Design the body that joins the last two axes of a welding robot and contains the last motor. Its datum is the bend axis, x toward the tool. It turns in a fork 76 mm wide, whose floor is 101 mm behind the axis. On one side, 34 mm from the centre, it meets a reducer output 40 mm across with four M5 threads on a 26 mm circle and two 6 mm pin holes, 4 mm deep, between them. That reducer goes into the fork from outside, so its screws can only come from the opposite side. There, also at 34 mm, sits a hollow 40 mm trunnion with four M4 screws on a 30 mm circle, through which thin cables enter. At x 36 the tool reducer has a 58 mm spigot and eight M4 on 66 mm. Its 40 mm square motor reaches x −69. Peak torque is 45 N m; protection IP54; quantity 1,500 a year.

The motor sets the inside: one straight sand core, 45 mm square, runs from end to end and leaves 2.5 mm round it. I cast the body in A356 in a gravity die, age it to T6 and mill four sides. The motor goes in from the front, and the rear opening, at x −74, takes a lid on four M3.

The body is 58 mm wide, with round bosses out to 36 mm each side, 2 mm short of the fork. Both have 2 mm deep recesses that centre reducer and trunnion.

The M5 screws enter through 9.5 mm holes in the far wall and clamp 5.5 mm of the near one; the trunnion then covers the holes. At 9 kN each they hold 4 × 9 × 13 × 0.15 = 70 N m, against 45. Two reamed holes take pins that set the angle. A 10 mm seat in the far wall holds a bush for the cables.

The part in CadQuery (millimetres):

```python
"""Wrist housing."""

import math
import cadquery as cq

DRAFT = 1.5
LEAD_IN = 0.5
PILOT_PLAY = 0.04
DRILL_POINT = 140
PITCH = {3: 0.5, 4: 0.7}
CLEAR = {5: 5.5}
J5_BEARING_BORE = 40
WRIST_HALF = 36
TRUNNION_SEAT = 34
J5_OUTPUT_D = 40
TRUNNION_PCD = 30
WRIST_BACK, WRIST_FRONT, WRIST_BODY, WRIST_HIGH, WRIST_ROOM, WRIST_BOSS, J6_D, J6_PILOT = -74, 36, 29, 32, 45, 54, 74, 58
J6_PCD = 66
J5_OUTPUT_PCD = 26
J5_OUTPUT_GRIP = 5.5
J5_DIAMOND_D, J5_DIAMOND_SHANK = 6, 6.5  # pressed into the bare housing
BUSH_D = 10
BUSH_SEAT = 24.5


def spun(corners):
    """A solid of revolution about Z from (diameter, z) corners."""
    profile = cq.Workplane("XZ").polyline([(d / 2, z) for d, z in corners]).close()
    return profile.revolve(360, (0, 0, 0), (0, 1, 0)).val()


def drill_tip(d):
    return d / 2 / math.tan(math.radians(DRILL_POINT / 2))


def bore(d, depth):
    return spun([(0, 0), (0, -depth), (d, -depth), (d, -LEAD_IN), (d + 2 * LEAD_IN, 0)])


def stepped(d, depth, core, run_out):
    """A tapped or reamed hole, with its core drilled deeper."""
    end = -depth - run_out
    return spun([(0, 0), (0, end - drill_tip(core)), (core, end), (core, -depth), (d, -depth), (d, 0)])


def tap(d, depth):
    return stepped(d, depth, d - PITCH[d], 3 * PITCH[d])


def ream(d, depth):
    return stepped(d, depth, d - 0.2, 1)


def placed(tool, places):
    """The tool at each of the places on a workplane."""
    return places.eachpoint(lambda loc: tool.moved(loc), True)


def wrist_pattern():
    x0, x1 = WRIST_BACK - 2.5, WRIST_FRONT - 4
    outline = cq.Sketch().rect(x1 - x0, 2 * WRIST_BODY).vertices().fillet(6)
    body = (
        cq.Workplane("XY", origin=((x0 + x1) / 2, 0, 0))
        .placeSketch(outline)
        .extrude(WRIST_HIGH, taper=DRAFT)
        .faces(">Z").edges().fillet(4)
        .mirror("XY", union=True)
    )
    flange = (
        cq.Workplane("XY")
        .polyline([(9, 0), (9, 28), (19, J6_D / 2), (WRIST_FRONT + 1.5, J6_D / 2), (WRIST_FRONT + 3.5, 0)])
        .close()
        .revolve(360, (0, 0, 0), (1, 0, 0))
    )
    body = body.union(flange)
    for side in (-1, 1):
        boss = (
            cq.Workplane("XY")
            .polyline([
                (0, side * 20),
                (WRIST_BOSS / 2, side * 20),
                ((WRIST_BOSS - 5) / 2, side * (WRIST_HALF + 1.7)),
                (0, side * (WRIST_HALF + 3)),
            ])
            .close()
            .revolve(360, (0, 0, 0), (0, 1, 0))
        )
        body = body.union(boss)
    return body


def wrist_room():
    return (
        cq.Workplane("YZ", origin=(WRIST_BACK - 25, 0, 0))
        .rect(WRIST_ROOM, WRIST_ROOM)
        .extrude(WRIST_FRONT - WRIST_BACK + 50)
        .edges("|X").fillet(8)
    )


wrist = wrist_pattern().cut(wrist_room())

# back face and lid screws
back = cq.Workplane("ZY", origin=(WRIST_BACK, 0, 0))
wrist = wrist.cut(back.rect(70, 70).extrude(3))
lid_screws = cq.Workplane("ZY", origin=(WRIST_BACK, 0, 0)).rarray(54, 24, 2, 2)
wrist = wrist.cut(placed(tap(3, 7), lid_screws))

# J6 face, pilot and screws
front = cq.Workplane("YZ", origin=(WRIST_FRONT, 0, 0))
wrist = wrist.cut(front.rect(80, 80).extrude(4))
j6_centre = cq.Workplane("YZ", origin=(WRIST_FRONT, 0, 0)).pushPoints([(0, 0)])
wrist = wrist.cut(placed(bore(J6_PILOT, 4), j6_centre))
j6_screws = cq.Workplane("YZ", origin=(WRIST_FRONT, 0, 0)).polarArray(J6_PCD / 2, 22.5, 360, 8)
wrist = wrist.cut(placed(tap(4, 11.5), j6_screws))

# J5 faces and pilots
for plane, s, pilot in (("XZ", -1, J5_OUTPUT_D), ("ZX", 1, J5_BEARING_BORE)):
    wrist = wrist.cut(cq.Workplane("XY").box(76, 3, 66).translate((5, s * (WRIST_HALF + 1.5), 0)))
    centre = cq.Workplane(plane, origin=(0, s * WRIST_HALF, 0)).pushPoints([(0, 0)])
    wrist = wrist.cut(placed(bore(pilot + PILOT_PLAY, WRIST_HALF - TRUNNION_SEAT), centre))

# J5 output screws and dowels
wrist = wrist.cut(
    cq.Workplane("XZ", origin=(0, -TRUNNION_SEAT, 0))
    .polarArray(J5_OUTPUT_PCD / 2, 0, 360, 4)
    .circle(CLEAR[5] / 2)
    .extrude(-(J5_OUTPUT_GRIP + 1))
)
j5_dowels = cq.Workplane("XZ", origin=(0, -TRUNNION_SEAT, 0)).polarArray(J5_OUTPUT_PCD / 2, 45, 360, 2)
wrist = wrist.cut(placed(ream(J5_DIAMOND_D, J5_DIAMOND_SHANK), j5_dowels))

# the screws go in through the far wall, and the trunnion shuts their holes
wrist = wrist.cut(
    cq.Workplane("ZX", origin=(0, TRUNNION_SEAT, 0))
    .polarArray(J5_OUTPUT_PCD / 2, 0, 360, 4)
    .circle(9.5 / 2)
    .extrude(-(2 * TRUNNION_SEAT - J5_OUTPUT_GRIP))
)

# trunnion screws and bush
wrist = wrist.cut(
    cq.Workplane("ZX", origin=(0, TRUNNION_SEAT, 0))
    .polarArray(TRUNNION_PCD / 2, 45, 360, 4)
    .circle(4 / 2)
    .extrude(-12)
)
wrist = wrist.cut(
    cq.Workplane("ZX", origin=(0, TRUNNION_SEAT, 0)).circle(BUSH_D / 2).extrude(-(TRUNNION_SEAT - BUSH_SEAT))
)
wrist = wrist.cut(cq.Workplane("ZX", origin=(0, BUSH_SEAT, 0)).circle(8 / 2).extrude(-3))

result = wrist
```
